We need 100 links a year to join a welding robot's shoulder to its elbow. Low mass matters, since the shoulder motor lifts it. Datum: shoulder axis, x toward the elbow, both axes along y, the rest of the robot on the +y side.

Both reducer outputs end on y −125. At x 0: Ø280, 16 M12 threads on Ø232, pilot Ø100. At x 850: Ø214, 18 M10 on Ø170, pilot Ø80. Screws go in from −y. A 39 mm motor conduit must run under cover from one joint to the other.

Beside the shoulder's output, fixed screw heads reach out to y −109 and, further out, stop blocks to y −137. One gauge block there reaches y −151 within 183 mm of the axis, and its cap y −140 within 195 mm. Below and behind the shoulder, 175 mm from its axis, stands a fixed bracket at y −227 to −231. It holds the motor conduit in a clamp that reaches in to 152 mm from the axis, at y −302 to −360. Beside the elbow's output the forearm's parts reach y −126, and one gauge block y −151 within 150 mm of the axis, its cap y −140 within 162 mm. The stops keep both gauge blocks away from the link's stop pins. Between 290 and 540 mm from the elbow axis, the forearm's conduit guide sweeps past the link, out to y −165.5.

Steel stop pins are hit at y −106: one of 60 mm at x 243, z −61, with 100 kN; two of 40 mm at x 677, z ±26, with 44 kN. Peak torque is 10,900 N m at the shoulder and 3,900 at the elbow.

The link also carries two saddles for a 50.5 mm supply conduit on its outer face, at x 170 and 580, z 4, each on two M6 threads 88 mm apart. Inside the shoulder hub it has an M8 thread for the motor conduit's clamp at x 94, z 0, and an M5 earth thread at x 0, z 60. Round that hub, at y −200, three M6 threads hold the cam arc of a range switch, at 196°, 243° and 290° from x toward z. At y −132 each hub has a notch for the probe of a zeroing gauge, at 78.75° on the shoulder's and −67.5° on the elbow's. Both outputs have a 31 mm bore that is open to the reducer's oil, and the link closes it.

Low mass points to A356, and 100 a year to sand casting. The link is cast flat as a hollow beam 156 mm deep and 216 mm high, with walls of about 18 mm on its flat faces. An open pocket at each hub does three jobs: the core rests in it, the screws go in through it, and the conduit enters and leaves by it.

At the shoulder, 16 M12 at 70 kN grip with 16 × 70 × 0.15 × 0.116 = 19.5 kN m, against 10.9.

The 60 mm pin decides its boss. With the socket 80 mm deep and its face at y −139, the force acts 73 mm from the socket's middle: 100,000/(60 × 80) × (1 + 6 × 73/80) = 135 MPa on the aluminium. The boss therefore runs on inside the beam, and a rib ties it to the hub. The elbow's 40 mm pins press harder. Their sockets are 48 mm deep with the face at y −130, so the force acts 48 mm from the middle: 44,000/(40 × 48) × (1 + 6 × 48/48) = 160 MPa. Sand-cast A356 yields at about 165 MPa in temper T6 and at about half that as cast, so the link must be heat-treated to T6.

Narrow necks carry the outputs, so the hubs clear the fixed parts beside them. The shoulder hub's outer face slants, so that it clears the conduit's clamp. Both hub faces and pilots are cut in one set-up, which keeps the axes parallel.

Left as cast at y −166, the beam's inner face would be only 0.5 mm from the forearm's conduit guide, and a sand casting varies by more than that. So this face is milled to y −169 from x 300 to 590, in the same set-up as the hubs. That gives the guide 3.5 mm of room and leaves a wall of 15 mm.

The model, in CadQuery:

```python
"""Link arm."""

import math
import cadquery as cq

LINK_LENGTH = 850
RANGE = {"A3": (-120, 158)}
ZERO = {"A2": -90, "A3": 90}  # here each gauge's probe stands over a notch in the next link
PITCH = {5: 0.8, 6: 1, 8: 1.25}
CLEAR = {10: 11, 12: 13.5}  # ISO 273 medium
LEAD = 0.5  # lead-in chamfer
DRAFT, CAST_BLEND = 1.5, 6

# z = 0 is the seat of the case's flange; the output face looks up
MAIN_GEAR = dict(screws=32, out_z=50, out_d=280, out_pcd=232, out_screws=16, centre_d=100)
ELBOW_GEAR = dict(screws=32, out_z=40, out_d=214, out_pcd=170, out_screws=18, centre_d=80)
A2_SEAT_Y = -75
ARC_Y = -200
ARC_FROM = 182
ARC_POSTS = (14, 61, 108)
LINK_Y = A2_SEAT_Y - MAIN_GEAR["out_z"]
LINK_OUT_Y, LINK_PARTING_Y, LINK_IN_Y = -322, -234, -166
MILLED_X, MILLED_L, MILLED_Y = 445, 290, -169  # middle, length and level of the cut in the inner face, past which the forearm's conduit guide sweeps
LINK_HALF, LINK_FLAT_HALF = 108, 58  # half the beam's height at the parting and on its two flat faces
LINK_ROOM_ROWS = [(60, -290, -184, 80, 3.4), (170, -303, -184, 112, 3.4), (290, -304, -184, 93, 3.2), (450, -304, -184, 88, 3.2),
                  (620, -304, -186, 89, 3.2), (700, -303, -186, 88, 3.2), (790, -296, -186, 66, 3.2)]  # x, y from, y to, half height, fullness
LOW_HUB_R, LOW_POCKET_R, LOW_FLOOR_Y = 167, 136, -153
TOP_HUB_R, TOP_POCKET_R, TOP_FLOOR_Y, TOP_WELL_R, TOP_WELL_Y = 139, 116, -221, 70, -149
TOP_RING_R, TOP_GROOVE_Y = 99, -164
LOW_BEVEL, TOP_BEVEL = [(-170, -240), (170, -334)], [(690, -328), (995, -262)]  # the slanted outer faces of the hubs
HUB_ROUND, POCKET_ROUND = 9, 6
SADDLES, SADDLE_Y, SADDLE_Z = (170, 580), -326, 4
HUB_NECK = 8  # by which a hub's neck stands out round its reducer's output
HEAVY_WASHER, PLAIN_WASHER = (13, 30, 6), (10.5, 20, 2)  # DIN 7349 and ISO 7089, hardened: 125 and 230 MPa on the casting at full preload
A2_STOP_R, A2_PIN_ANGLE, A3_STOP_R, STOP_CLEAR = 216, -14, 174, 2
A2_PIN_D = 60
A2_PIN_SUNK = 80
A2_BOSS_D = 96
A2_BOSS_BACK = 14
A2_RIB = (120, 80)
STOP_PIN_D = 40
STOP_PIN_SUNK = 48
STOP_BOSS_D = 64
STOP_BOSS_BACK = 5
STOP_BLOCK = (56, 70, 62)
ELBOW_BLOCK = (40, 76, 38)
ELBOW_BLOCK_LEAN = 25
BUFFERS = {"Main buffer": (60, 60, 8, 10), "Elbow buffer": (40, 40, 8, 10)}  # diameter, height, stud and its length
NOTCH_D = 6
X, Y, Z = cq.Vector(1, 0, 0), cq.Vector(0, 1, 0), cq.Vector(0, 0, 1)
SLOPE = math.tan(math.radians(DRAFT))


def pos(x, y, z=0):
    return cq.Location((x, y, z))


def turned(angle):
    return cq.Location((0, 0, 0), (0, 0, 1), angle)


def facing(origin, normal, x=None):
    """A place whose z looks along normal."""
    x = x if x is not None else Y if abs(normal.x) > 0.9 else X
    return cq.Location(cq.Plane(origin, x, normal))


def polar(r, angle):
    return r * math.cos(math.radians(angle)), r * math.sin(math.radians(angle))


def spots(face, points):
    return [face * pos(*p) for p in points]


def ring(face, pcd, count):
    return spots(face, [polar(pcd / 2, 180 / count + 360 * k / count) for k in range(count)])


def pair(face, pitch):
    return spots(face, [(-pitch / 2, 0), (pitch / 2, 0)])


def spun(points, at=cq.Location()):
    """A section of (radius, z) or (radius, z, corner radius), revolved about the z of a place."""
    face = cq.Face.makeFromWires(cq.Wire.makePolygon([cq.Vector(p[0], p[1], 0) for p in points], close=True))
    for p in points:
        if len(p) > 2:
            corner = cq.Vector(p[0], p[1], 0)
            face = face.fillet2D(p[2], [min(face.Vertices(), key=lambda v: (v.Center() - corner).Length)])
    face = face.moved(cq.Location(cq.Plane.named("XZ")))
    return cq.Solid.revolve(face, 360, cq.Vector(0, 0, 0), Z).clean().moved(at)


def drills(places, line):
    """Equal cutters. Each place lies at a mouth and looks out of the metal."""
    cutter = spun([(0, line[0][1]), *line, (0, line[-1][1])])
    return [cutter.moved(at) for at in places]


def bolted(places, d, depth, spot):
    """Through holes; spot is a counterbore (diameter, height) above the mouth."""
    return drills(places, [(spot[0] / 2, spot[1] + 1), (spot[0] / 2, 0), (d / 2, 0), (d / 2, -depth - 1)])


def tapped(places, m, depth, spot=None):
    """A blind thread is drilled three pitches deeper."""
    r, pitch = m / 2, PITCH[m]
    mouth = [(spot[0] / 2, spot[1] + 1), (spot[0] / 2, 0), (r, 0)] if spot else [(r, 0.5)]
    return drills(places, [*mouth, (r, -depth), (r - pitch / 2, -depth), (r - pitch / 2, -depth - 3 * pitch)])


def fit(places, d, depth):
    """An H7 seat with a lead-in."""
    r = d / 2
    return drills(places, [(r + LEAD, 0.5), (r + LEAD, 0), (r, -LEAD), (r, -depth)])


def notch(places):
    """A 90 degree cone."""
    r = NOTCH_D / 2
    return drills(places, [(r + 1, 1), (0.1, 0.1 - r)])


def pad(at, w, h, depth, radius=8, lean=4):
    """A cast pad that widens from its face down into the casting."""
    grow = depth * math.tan(math.radians(lean))
    face = cq.Sketch().rect(w, h).vertices().fillet(radius)
    root = cq.Sketch().rect(w + 2 * grow, h + 2 * grow).vertices().fillet(radius + grow)
    return cq.Workplane(cq.Plane(at)).placeSketch(face, root.moved(pos(0, 0, -depth))).loft(ruled=True).val()


def edges_at(body, *points):
    """The edges whose middles lie nearest to the points."""
    return [min(body.edges().vals(), key=lambda edge: (edge.positionAt(0.5) - cq.Vector(*p)).Length) for p in points]


def section(x, y0, y1, half, n):
    """A link's outline across x: n is 2 for an ellipse and 6 for nearly a rectangle; both halves lean in from the parting."""
    y, wide, edges = (y0 + y1) / 2, (y1 - y0) / 2, []
    lean = SLOPE * half * min(n - 2, 1)
    for high in (half, -half):
        turns = [k * math.pi / 400 for k in range(401)]
        rise = [abs(math.sin(t)) ** (2 / n) if 0 < k < 400 else 0 for k, t in enumerate(turns)]
        fine = [cq.Vector(x, y + (wide - lean * r) * math.copysign(abs(math.cos(t)) ** (2 / n), math.cos(t)), high * r) for t, r in zip(turns, rise)]
        run = [0]
        for a, b in zip(fine, fine[1:]):
            run.append(run[-1] + (b - a).Length)
        points = [fine[0]]
        for k in range(1, 16):
            s = run[-1] * k / 16
            i = sum(r <= s for r in run) - 1
            points.append(fine[i] + (fine[i + 1] - fine[i]) * ((s - run[i]) / (run[i + 1] - run[i])))
        points.append(fine[-1])
        ways = [cq.Vector(0, -lean, way * high).normalized() * (run[-1] / 16) for way in (1, -1)]
        edges.append(cq.Edge.makeSpline(points, tangents=ways, parameters=list(range(17)), scale=False))
    return cq.Wire.assembleEdges(edges)


def flowing(rows, count):
    """A smooth solid along x through rows, lofted at even steps on curves that never overshoot them."""
    rates = [[(v - u) / (b[0] - a[0]) for u, v in zip(a, b)] for a, b in zip(rows, rows[1:])]
    slopes = [rates[0], *([2 * p * q / (p + q) if p * q > 0 else 0 for p, q in zip(a, b)] for a, b in zip(rates, rates[1:])), rates[-1]]
    wires = []
    for i in range(count):
        x = rows[0][0] + (rows[-1][0] - rows[0][0]) * i / (count - 1)
        k = min(sum(r[0] <= x for r in rows), len(rows) - 1) - 1
        h = rows[k + 1][0] - rows[k][0]
        t = (x - rows[k][0]) / h
        wires.append(section(*((1 + 2 * t) * (1 - t) ** 2 * a + t * (1 - t) ** 2 * h * p + t * t * (3 - 2 * t) * b + t * t * (t - 1) * h * q
                               for a, b, p, q in zip(rows[k], rows[k + 1], slopes[k], slopes[k + 1]))))
    return cq.Solid.makeLoft(wires)


def lift(place, z):
    return place * pos(0, 0, z)


def on_barrel(centre, radius, angle, along):
    return centre * turned(angle) * facing((radius, 0, along), X)


def output_ring(gear, at):
    return ring(at, gear["out_pcd"], gear["out_screws"])


def stop_reach(buffer, pin):
    """From a buffer's seat to the middle of its pin at the end of the range."""
    return BUFFERS[buffer][1] + STOP_CLEAR + pin / 2


FLIP = cq.Location((0, 0, 0), (1, 0, 0), 180)
GAUGE_HOLDERS = {"A2": (MAIN_GEAR, 15), "A3": (ELBOW_GEAR, 2)}  # the reducer, the gap between its screws on which the holder stands
NOTCH_BACK = 7  # from a hub's face


def gauge_angle(joint):
    gear, place = GAUGE_HOLDERS[joint]
    return 360 * place / gear["screws"]


A2_PIN_AHEAD = STOP_BLOCK[1] / 2 + stop_reach("Main buffer", A2_PIN_D)
LOW_HUB, TOP_HUB = facing((0, LINK_Y, 0), -Y), facing((LINK_LENGTH, LINK_Y, 0), -Y)  # z runs outward from the reducers' faces
ELBOW_BUFFER_SEAT = pos(0, ELBOW_BLOCK[1] / 2) * turned(ELBOW_BLOCK_LEAN) * facing((0, 0, BUFFERS["Elbow buffer"][0] / 2 + 1), Y)
A3_PIN_X, A3_PIN_Y, _ = (pos(A3_STOP_R, 0) * lift(ELBOW_BUFFER_SEAT, stop_reach("Elbow buffer", STOP_PIN_D))).toTuple()[0]
A3_PIN = polar(math.hypot(A3_PIN_X, A3_PIN_Y), (RANGE["A3"][1] - RANGE["A3"][0]) / 2 + math.degrees(math.atan2(A3_PIN_Y, A3_PIN_X)))
A3_BOSS = TOP_HUB * pos(A3_PIN[0], 0, STOP_BOSS_BACK) * FLIP
A2_BOSS = LOW_HUB * turned(A2_PIN_ANGLE) * pos(math.hypot(A2_STOP_R, A2_PIN_AHEAD), 0, A2_BOSS_BACK) * FLIP
STOP_PINS = spots(A3_BOSS, [(0, -A3_PIN[1]), (0, A3_PIN[1])])
SADDLE_SEATS = [facing((x, SADDLE_Y, SADDLE_Z), -Y, Z) for x in SADDLES]
SADDLE_SCREWS = 88
STOP_BOSSES = [(A2_BOSS, A2_BOSS_D, A2_BOSS_D, A2_PIN_SUNK + 10, A2_BOSS_D / 2 - 2, 2), (A3_BOSS, STOP_BOSS_D, STOP_BOSS_D + 2 * round(A3_PIN[1]), 70, 30, 3)]
LINK_PADS = [*STOP_BOSSES, *((at, SADDLE_SCREWS + 22, 40, 12, 8, 12) for at in SADDLE_SEATS)]
POCKET_CLAMP = LOW_HUB * pos(94, 0, 26)
LINK_EARTH = LOW_HUB * pos(0, 60, 26)
ARC_POST_R = LOW_HUB_R - 4
ARC_SEATS = [on_barrel(LOW_HUB, ARC_POST_R, ARC_FROM + a, LINK_Y - ARC_Y) for a in ARC_POSTS]
LINK_HOLES = {
    "A2 pilot": fit([LOW_HUB * FLIP], MAIN_GEAR["centre_d"], 6),
    "A3 pilot": fit([TOP_HUB * FLIP], ELBOW_GEAR["centre_d"], 6),
    "shoulder pin seat": fit([A2_BOSS], A2_PIN_D, A2_PIN_SUNK),
    "stop pin seats": fit(STOP_PINS, STOP_PIN_D, STOP_PIN_SUNK),
    "A2 screws": bolted(output_ring(MAIN_GEAR, lift(LOW_HUB, 25)), CLEAR[12], 25, spot=(HEAVY_WASHER[1] + 1, 6)),
    "A3 screws": bolted(output_ring(ELBOW_GEAR, lift(TOP_HUB, 93)), CLEAR[10], 93, spot=(PLAIN_WASHER[1] + 1, 4)),
    "zero notches": notch([on_barrel(hub, GAUGE_HOLDERS[joint][0]["out_d"] / 2 + HUB_NECK, gauge_angle(joint) + turn, NOTCH_BACK)
                           for hub, joint, turn in ((LOW_HUB, "A2", ZERO["A2"]), (TOP_HUB, "A3", -ZERO["A3"]))]),
    "saddle threads": tapped([p for at in SADDLE_SEATS for p in pair(at, SADDLE_SCREWS)], 6, 12),
    "clamp thread": tapped([POCKET_CLAMP], 8, 14, spot=(32, 4)),
    "rail threads": tapped(ARC_SEATS, 6, 16, spot=(20, 3)),
    "earth thread": tapped([LINK_EARTH], 5, 10, spot=(20, 4)),  # in a spot face that is left bare
}


def link_outline(y, lean):
    """The dog-bone at one depth; lean goes from 0 at the parting to 1 on the flat faces."""
    half, upper = LINK_HALF - (LINK_HALF - LINK_FLAT_HALF) * lean, []
    for centre, way, r, reach in ((0, 1, LOW_HUB_R - 8 * lean, 380 - 110 * lean), (LINK_LENGTH, -1, TOP_HUB_R - 8 * lean, 250 - 40 * lean)):
        blend = (reach ** 2 - r ** 2 + half ** 2) / (2 * (r - half))
        sweep = math.atan2(reach, half + blend)
        upper.append([cq.Vector(centre - way * r, y, 0),
                      *(cq.Vector(centre + way * (reach - blend * math.sin(a)), y, half + blend * (1 - math.cos(a))) for a in (sweep, sweep / 2, 0))])
    (low_end, *low), (top_end, *top) = upper
    side = low + top[::-1]
    other = [cq.Vector(p.x, y, -p.z) for p in side[::-1]]
    arc, line = cq.Edge.makeThreePointArc, cq.Edge.makeLine
    return cq.Wire.assembleEdges([
        arc(*side[:3]), line(side[2], side[3]), arc(*side[3:]),
        arc(side[-1], top_end, other[0]),
        arc(*other[:3]), line(other[2], other[3]), arc(*other[3:]),
        arc(other[-1], low_end, side[0]),
    ])


def link_body():
    """The beam and its two hubs, still full."""
    edge = math.radians(75)
    wires = []
    for k in range(-5, 6):
        t = edge * k / 5
        y = LINK_PARTING_Y + abs((LINK_IN_Y if t > 0 else LINK_OUT_Y) - LINK_PARTING_Y) * math.sin(t) / math.sin(edge)
        wires.append(link_outline(y, (1 - math.cos(t)) / (1 - math.cos(edge))))
    body = cq.Workplane(obj=cq.Solid.makeLoft(wires))
    for a, b in (LOW_BEVEL, TOP_BEVEL):
        body = body.cut(cq.Workplane("XY").polyline([a, b, (b[0], -420), (a[0], -420)]).close().extrude(200, both=True))
    for at, r, gear in ((LOW_HUB, LOW_HUB_R, MAIN_GEAR), (TOP_HUB * turned(180), TOP_HUB_R, ELBOW_GEAR)):
        neck = gear["out_d"] / 2 + HUB_NECK
        body = body.union(spun([(0, 0), (neck, 0), (neck + 0.5, 12, 30), (r - 9, LINK_Y - LINK_IN_Y + 1), (0, LINK_Y - LINK_IN_Y + 1)], at))
    body = body.union(cq.Workplane().newObject([pad(*spec) for spec in LINK_PADS]))
    body = body.union(pad(A2_BOSS * pos(-A2_RIB[0] / 2, 0, -CAST_BLEND), *A2_RIB, 60))
    rims = edges_at(body, (-LOW_HUB_R, LOW_BEVEL[0][1], 0), (LINK_LENGTH + TOP_HUB_R, TOP_BEVEL[1][1], 0))
    return body.newObject(rims).fillet(HUB_ROUND)


def link_room():
    """Two open pockets for the screw rings, and the hollow between them in which the motor cables run."""
    low, top, well, groove = (LINK_Y - y for y in (LOW_FLOOR_Y, TOP_FLOOR_Y, TOP_WELL_Y, TOP_GROOVE_Y))
    return (
        cq.Workplane(obj=flowing(LINK_ROOM_ROWS, count=14))
        .cut(cq.Workplane(cq.Plane(TOP_HUB)).circle((TOP_RING_R + TOP_POCKET_R) / 2).extrude(270))
        .union(spun([(0, low), (LOW_POCKET_R, low, 8), (LOW_POCKET_R + 8, 270), (0, 270)], LOW_HUB * turned(180)))
        .union(spun([(0, well), (TOP_WELL_R - 3, well, 12), (TOP_WELL_R, top, 4), (TOP_RING_R, top, 4), (TOP_RING_R + 1, groove, 5), (TOP_POCKET_R - 1, groove, 5),
                     (TOP_POCKET_R + 8, 270), (0, 270)], TOP_HUB))
        .cut(spun([(0, 0), (A2_BOSS_D / 2 + 10, 0), (A2_BOSS_D / 2, -A2_PIN_SUNK - 12, 12), (0, -A2_PIN_SUNK - 12)], A2_BOSS))
    )


def link_casting():
    link = link_body().cut(link_room())
    rims = link.edges("%ELLIPSE").filter(lambda edge: edge.Length() > LOW_POCKET_R).vals()
    return link.newObject([*rims, *edges_at(link, (LOW_POCKET_R, LINK_OUT_Y, 0))]).fillet(POCKET_ROUND)


milled = cq.Workplane(cq.Plane(LOW_HUB)).center(MILLED_X, 0).rect(MILLED_L, 2 * LINK_HALF + 20).extrude(LINK_Y - MILLED_Y)
holes = cq.Workplane().newObject([cutter for cutters in LINK_HOLES.values() for cutter in cutters])

result = link_casting().cut(milled).cut(holes)
```
